Each trough is pushed by two small air cylinders, and every one needs a mount on the carriage's end plate. That makes 80 a year.

Measure from the cylinder's axis. The end plate's face is parallel to the axis and 25 mm away; it has two countersunk holes for M5 screws, 11 mm above and below the axis. The cylinder has a threaded nose, M22 x 1.5 and 20 mm long, in front of a 27 mm barrel, and comes with a nut 8 mm thick and 32 across flats. On the other side a moving plate slides past, 19 mm from the axis. Thrust is 157 N along the axis. Drips of emulsion get here.

The mount is a small square-on plate: the nose goes through it, the nut clamps it against the barrel, and its edge is screwed to the end plate. Ten millimetres of thickness plus the 8 mm nut fit on the 20 mm nose.

It reaches 17 mm past the axis. That backs the nut's flats, 16 mm out, and clears the moving plate by 2 mm. The nut's corners reach 18.5 mm and would clear it by only 0.5 mm, so the nut is tightened with a flat facing the moving plate. The nose hole is 22.5 mm.

Thrust bends the plate at its screwed edge by 157 x 25 = 3,900 N mm. The screw holes lie at mid-thickness, where they cost little: the 40 mm high edge has 650 mm³, so it sees 6 MPa. Two M5 threads, 14 deep, enter that edge and stop short of the nose hole.

It is milled from 6061 plate, tapped in a jig and anodised.

The model, in FreeCAD:

```python
"""Cylinder bracket, lying flat: the cylinder's axis is z, the end plate is at +x, and y points up on the machine."""

import FreeCAD as App
import Part
from FreeCAD import Vector

PLATE = 10
END_U = 750
PUSH_U = 725
PUSH_HOLES = 22
BRACKET_NOSE, BRACKET_H = 17, 40
NOSE_D = 22
X = Vector(1, 0, 0)
Z = Vector(0, 0, 1)
BLIND = {3: 10, 4: 12, 5: 14, 6: 20, 8: 19}  # depths of blind tapped holes


def pair(pitch, about=0):
    return (about - pitch / 2, about + pitch / 2)


def holes(shape, points, way, d, depth):
    return shape.cut([Part.makeCylinder(d / 2, depth, Vector(*p), way) for p in points])


def through(shape, points, d, thick):
    """Holes through a plate that lies about z = 0."""
    return holes(shape, [(p[0], p[1], thick / 2) for p in points], -Z, d, thick)


def panel(xs, ys, thick, radius=0):
    corner = Vector(xs[0], ys[0], -thick / 2)
    shape = Part.makeBox(xs[1] - xs[0], ys[1] - ys[0], thick, corner)
    if radius:
        upright = [e for e in shape.Edges if abs(e.CenterOfMass.z) < 1e-6]
        shape = shape.makeFillet(radius, upright)
    return shape


def make_cylinder_bracket():
    p = panel((-BRACKET_NOSE, END_U - PUSH_U), pair(BRACKET_H), PLATE, 1)
    p = through(p, [(0, 0)], NOSE_D + 0.5, PLATE)
    p = holes(p, [(END_U - PUSH_U, y, 0) for y in pair(PUSH_HOLES)], -X, 5, BLIND[5])
    return p


result = make_cylinder_bracket()
Part.show(result)
```
